Air leaves a robot vacuum's fan through a rectangular outlet and then through slots in the rear skirt. Between the two we want something that calms the stream and stops crumbs from falling back into the fan through the slots.

The outlet's end face is flat. It measures 26 mm wide and 24 mm high outside, with walls of 2 mm. Seen from that face, the curved skirt is 3.8 mm away at the near edge and over 7 mm at the other. The fan gives up to 0.02 bar, and all of the air passes here after the filter. The part must stay in place when the top shell with its skirt is lifted off. 100,000 robots a year, one piece in each.

The air has to go through the part, so it is a pad of open-celled foam, die cut from sheet and glued to the fan's outlet. It then stays there when the shell comes off.

The pad is 26 × 24 mm, the full outside of the outlet. This lets the 2 mm walls carry the glue, and leaves the opening itself free of it. The corners have a radius of 1 mm.

It is 3 mm thick. At the near edge of the skirt that leaves 0.8 mm, so the shell doesn't rub it when it is lowered, and the air can still spread to the slots. Foam 4 mm thick would touch there and also cost more pressure. How much pressure the pad takes depends on the grade of foam, and is to be tested with the fan.

CAD program (CadQuery, mm):

```python
"""Exhaust foam."""

import cadquery as cq

FAN_H = 24
FAN_OUTLET = (10, 36, 161)


result = (
    cq.Workplane("XY")
    .rect(FAN_OUTLET[1] - FAN_OUTLET[0], FAN_H)
    .extrude(3)
    .edges("|Z")
    .fillet(1)
)
```
